A gripper's finger swings through 36° together with its 3 mm pivot pin. The post that carries this pin is to be designed, with the pin's axis as datum.

- Above, a plate's underside lies 25 mm up. It has a keyway 5.5 wide and 1.2 deep, with round ends 8 apart along the pin's direction. M4 screws come down at the same centres and reach 8 mm below the plate.
- The finger's two side plates hold the pin. Their inner faces are 20 apart.
- Two flanged plain bearings run on the pin: 4.5 outside, 3 long, flange 7.5 × 0.75. The total end play is to be 0.3.
- A bare 3 mm screw ties the side plates. With the finger fully open its centre is 5.6 outward of the pin and 2.3 above. It must not touch.
- Load on the pin: 62 N, mostly along the post.
- 2,000 a year; dry, no grease.

Strength hardly matters here, since a bar of 8 × 15 mm keeps 3.5 × 15 mm² beside the bearings' seat, and 62 N on that is 1.2 MPa. Alignment does. I mill the post from aluminium 6061-T6 and bore the 4.5 mm seat right through from one side, so that both bearings are in line.

The bearings' flanges run against the side plates, so the eye must be 20 − 2 × 0.75 − 0.3 = 18.2 mm long. The bar stays 15 mm deep, and a 7 mm boss on each face makes up the rest.

The foot has a key 5.42 mm wide and 1 mm high, which places the post and squares it in the keyway. Two M4 threads, 11 mm deep, run down through the key.

With the finger open, a flat flank would leave the tie screw only about 0.1 mm. A shallow scallop, 0.5 mm deep, raises that to 0.6 mm.

The model, in CadQuery:

```python
"""Post. The origin is on the pin's axis, midway between the side plates; +y is up, toward the foot, and the scallop looks outward."""

import cadquery as cq

KEYWAY_W = 5.5
KEY_H = 1
KEY_PLAY = 0.08
C_DROP = 25
BAR_W, BAR_DEPTH = 8, 15  # section of the bar
POST_SCREW_PITCH, POST_THREAD_L, POST_DRILL_L = 8, 11, 13.5
SCALLOP_R, SCALLOP_DEPTH, SCALLOP_AT = 6, 0.5, 2.7  # room for the tie screw when the finger is open
EDGE, LEAD_IN = 0.2, 0.3  # broken edges; chamfers of seats
AXLE_D = 3
SEAT_D = 4.5
PIN_BUSH = (AXLE_D, SEAT_D, 3, 7.5, 0.75)  # flanged bearing: bore, outside, length, flange diameter, flange thickness
HOLDER_PLAY = 0.3
POST_BOSS_D = 7  # on both faces of a post: it carries the bush out to the side plate
ROOT_W = 20
POST_SCREW = (4, 0.7, 12, 7, 2.8, 2.5)
POST_EYE_W = ROOT_W - HOLDER_PLAY - 2 * PIN_BUSH[-1]


def key_outline(width):
    """A post's key, or its keyway: it runs round both screws, along the pin."""
    return cq.Workplane("ZX", origin=(0, C_DROP, 0)).slot2D(POST_SCREW_PITCH + width, width)


def post_outline(length=C_DROP):
    return (
        cq.Workplane("XY")
        .moveTo(-BAR_W / 2, 0)
        .threePointArc((0, -BAR_W / 2), (BAR_W / 2, 0))
        .lineTo(BAR_W / 2, length)
        .lineTo(-BAR_W / 2, length)
        .close()
    )


scallop = (
    cq.Workplane("XY")
    .center(BAR_W / 2 - SCALLOP_DEPTH + SCALLOP_R, SCALLOP_AT)
    .circle(SCALLOP_R)
    .extrude(BAR_DEPTH, both=True)
)

post = (
    post_outline()
    .extrude(BAR_DEPTH / 2, both=True)
    .cut(scallop)
    .faces("|Z")
    .edges("not >Y")
    .chamfer(EDGE)
)

boss = cq.Workplane("XY").circle(POST_BOSS_D / 2).extrude(POST_EYE_W / 2, both=True)
seat = cq.Workplane("XY").circle(SEAT_D / 2).extrude(POST_EYE_W, both=True)
post = (
    post.union(boss)
    .cut(seat)
    .faces("<Z or >Z")
    .edges(cq.selectors.RadiusNthSelector(0))
    .chamfer(LEAD_IN)
)

post = (
    post.union(key_outline(KEYWAY_W - KEY_PLAY).extrude(KEY_H))
    .faces(">Y")
    .edges()
    .chamfer(EDGE)
)

result = (
    post.copyWorkplane(cq.Workplane("ZX", origin=(0, C_DROP + KEY_H, 0)))
    .rarray(POST_SCREW_PITCH, 1, 2, 1)
    .cboreHole(POST_SCREW[0] - POST_SCREW[1], POST_SCREW[0], POST_THREAD_L, POST_DRILL_L)
)
```
